A welding torch hangs from a robot's tool flange. The part between them must carry the torch accurately and keep welding voltage, about 100 V, out of the robot.

Angles are seen from the torch's side.
- Flange: face 70 across, with a ring 55 outside, 45 inside and 4 high; six M4 threads on a 62 circle from 0°; a 4 mm pin on that circle at 90°, standing 4.5 out.
- Torch mount: face 78 across, with a 39.8 spigot 4 high; three M4 screws from its own side on a 68 circle from 30°, reaching 10 mm in; a 4 mm pin hole on that circle at 210°, 6 deep.
- A 16 mm cable passes through the middle.
- Bending moment in fast moves: 25 N m.
- Conductive dust and spatter settle on it.
- 300 a year.

Phenolic laminate insulates, stands the heat near a torch, and can be tapped. I turn a disc 17 mm thick with a 40 mm bore, which takes the torch's spigot, and a 55 mm recess 4.5 deep that centres it on the flange's ring.

The flange's screws go in first, in counterbores 8 deep. Their heads then end 4 mm short of the torch, the smallest gap in the part. The torch's screws stop 7 mm short of the flange's face and a little over 5 mm from its ring. The outside is 92 mm, wider than either face, so dust there has to bridge about 35 mm of surface. In the bore it has to bridge only about 11 mm, from the torch's spigot to the flange's ring. That is still enough at 100 V, but dust can fall in beside the cable, so the bore must be wiped clean whenever the torch is off.

The torch's threads are cut in the laminate, 11 deep. At 25 N m the most loaded screw pulls 490 N, about 8 MPa of shear in the thread. Tightening loads it more: the screws get 1 N m, which clamps with about 1250 N each, 20 MPa in the thread, and keeps the joint shut. The 3 N m or more that an M4 gets in steel would put 60 MPa or more on the laminate's thread and could strip it. Two reamed 4 mm holes, one on each face, fix the torch's angle: one takes the flange's pin, and a 4 x 10 pin pressed into the other enters the torch's hole. Holes and threads follow on the mill.

The model, in CadQuery:

```python
"""Torch adapter.

The origin lies on the axis, on the robot's side: the flange's face is at z = -139, the torch's at z = -156.
Seen from the torch, as the angles are, x points right and y down.
"""

import math
import cadquery as cq

LEAD = 0.5  # lead-in chamfer
PITCH = {4: 0.7}
CLEAR = {4: 4.5}
HEAD = {4: (7, 3)}  # ISO 4762: head, key


def polar(radius, angle):
    return radius * math.cos(math.radians(angle)), radius * math.sin(math.radians(angle))


TOOL_Z = -139
TOOL_BORE = 40
TOOL_SPIGOT = 55
TOOL_PCD = 62
TOOL_LIP = 4
ADAPTER_D = 92
ADAPTER_T = 17
MOUNT_PCD = 68
ADAPTER_SINK = 8
MOUNT_Z = TOOL_Z - ADAPTER_T


def adapter_profile():
    r, seat, floor = ADAPTER_D / 2, TOOL_SPIGOT / 2, TOOL_Z - TOOL_LIP - 0.5
    return [
        (TOOL_BORE / 2 + LEAD, MOUNT_Z),
        (r - 1, MOUNT_Z),
        (r, MOUNT_Z + 1),
        (r, TOOL_Z - 1),
        (r - 1, TOOL_Z),
        (seat + LEAD, TOOL_Z),
        (seat, TOOL_Z - LEAD),
        (seat, floor),
        (TOOL_BORE / 2, floor),
        (TOOL_BORE / 2, MOUNT_Z + LEAD),
    ]


flange_face = cq.Workplane("XY", origin=(0, 0, TOOL_Z))
torch_face = cq.Workplane(cq.Plane(origin=(0, 0, MOUNT_Z), xDir=(1, 0, 0), normal=(0, 0, -1)))

result = (
    cq.Workplane("XZ")
    .polyline(adapter_profile())
    .close()
    .revolve(360, (0, 0, 0), (0, 1, 0))
    # screws to the flange
    .copyWorkplane(torch_face)
    .polarArray(TOOL_PCD / 2, 0, 360, 6)
    .cboreHole(CLEAR[4], HEAD[4][0] + 1, ADAPTER_SINK)
    # M4 threads for the torch, and their tap drill
    .copyWorkplane(torch_face)
    .polarArray(MOUNT_PCD / 2, 30, 360, 3)
    .hole(4, 11)
    .copyWorkplane(torch_face)
    .polarArray(MOUNT_PCD / 2, 30, 360, 3)
    .hole(4 - PITCH[4], 11 + 2 * PITCH[4])
    # dowels, to the flange and to the torch
    .copyWorkplane(flange_face)
    .pushPoints([polar(TOOL_PCD / 2, -90)])
    .hole(4, 5)
    .copyWorkplane(torch_face)
    .pushPoints([polar(MOUNT_PCD / 2, 210)])
    .hole(4, 5)
)
```
